This part carries the stator and bearings of a propeller motor on a drone, 8,000 a year. Measured up from its mounting face, the stator (16 mm bore, 41 mm outside, 14 mm long) starts at 6 mm, and two 4 x 13 x 5 mm bearings lie flush with 0 and with 21 mm, where the rotor's hub rests on the upper inner ring. The rotor's can, 44.5 mm inside, comes down to 4.5 mm and runs with a 0.3 mm air gap. Four M3 screws come from below on a 25 mm square, and three phase leads pass in a rubber seal with an 8.4 mm lip, 15 mm off the axis. Thrust is 25 N upward, through a clip under the lower bearing; peak torque is 0.5 N m. It works outdoors in dew.

The 0.3 mm air gap asks for a stem and bearing seats that run true, so I turn the base from 6061 bar: stem and upper seat in one chucking, the lower seat in the next. It is anodised against damp.

The stem is 15.96 mm, which leaves a thin bond line in the stator, and a 1 mm step sets the stator's height. Between the seats the bore narrows by 2 mm, so the lower bearing has a shoulder to push up against with the 25 N. The wall is about 1.5 mm round the upper bearing.

The flange is 43 mm across and 3.5 mm thick, which keeps it 1 mm below the can. It is tapped M3 on the 25 mm square. There are four 9 mm lead holes instead of one, at quarter turns like the screws, so the base fits in any of its four positions.

The part in CadQuery (millimetres):

```python
"""Motor base, stem upward. Its mounting face lies at z = 6 (BASE_Z), so every z here is 6 more than the height above that face."""

import cadquery as cq

M3 = 3
LEAD_IN = 0.3
PRESS = 0.01
POD_DECK = 5
MOTOR_SQUARE = 25
GROMMET_LIP = 1
LEAD_R = 15
LEAD_HOLE = 9
BASE_Z, BASE_D, BASE_T, STEM_D, STEM_TOP = POD_DECK + GROMMET_LIP, 43, 3.5, 16, 27
STATOR_Z = 12
SMALL_BEARING = (4, 6.9, 13, 5)

_, _, seat, width = SMALL_BEARING
r, stem, top = (seat - PRESS) / 2, STEM_D / 2 - 0.02, BASE_Z + BASE_T

base = (
    cq.Workplane("XZ")
    .polyline([(r + LEAD_IN, BASE_Z), (BASE_D / 2, BASE_Z), (BASE_D / 2, top), (stem + 1, top), (stem + 1, STATOR_Z), (stem, STATOR_Z),
               (stem, STEM_TOP - LEAD_IN), (stem - LEAD_IN, STEM_TOP), (r + LEAD_IN, STEM_TOP), (r, STEM_TOP - LEAD_IN), (r, STEM_TOP - width),
               (r - 1, STEM_TOP - width), (r - 1, BASE_Z + width), (r, BASE_Z + width), (r, BASE_Z + LEAD_IN)])
    .close()
    .revolve(360, (0, 0, 0), (0, 1, 0))
    .copyWorkplane(cq.Workplane("XY", origin=(0, 0, top)))
    .rarray(MOTOR_SQUARE, MOTOR_SQUARE, 2, 2)
    .hole(M3, BASE_T)
    .polarArray(LEAD_R, 0, 360, 4)
    .hole(LEAD_HOLE, BASE_T)
)

result = base
```
